- A dark window that hides a depth camera above a robot's door. The camera works in infrared.
- Datum: robot's centre at floor level; y rear, z up.
- Camera: front face 64 × 18 mm, centred at y −177, z 861, and looking 38° down. Its foremost edge is at y −183.
- Support: two flat tongues of the top cover, front faces at y −184, 16 mm wide at x ±46, from z 858 upward.
- Above, the cover's edge is at about z 872. The side shells leave x ±62 free.
- The door's top edge is at z 851, with a notch that leaves 2 mm round the window's foot. The door moves forward past the window, drifts under 1 mm sideways as it does, and must not touch it.
- No load but a wiping cloth. Make 2,000 a year.

To a guest the window should look black, and to the camera clear. Infrared-clear dark acrylic does that. The piece is flat, so it is cut from 3 mm sheet and needs no mould.

It lies on the tongues with its back at y −184, about 1 mm ahead of the camera. The middle of the view meets it at z 856, so the pane runs from 844 to 871: 12 mm below that point and 15 above. The top ends just under the cover's edge.

It is 104 mm wide at the foot and 122 at the top, well beyond the 64 mm camera, and leaves 1 mm to each shell. Its lowest 7 mm sit in the door's notch, whose 2 mm gap lets the door pass with over 1 mm to spare. On each tongue it overlaps by 13 × 16 mm, enough to bond a pane that carries nothing, and outside the camera's width. The corners have a radius of 1.5 mm, because sharp acrylic corners chip.

The model, in CadQuery:

```python
"""Visor."""

"""The face is given in x and z, and drawn out forward along y."""

import cadquery as cq

VISOR = [(-52, 844), (52, 844), (61, 871), (-61, 871)]
VISOR_Y = -184

result = (
    cq.Workplane("XZ")
    .workplane(offset=-VISOR_Y)
    .polyline(VISOR)
    .close()
    .extrude(3)
    .edges("|Y")
    .fillet(1.5)
)
```
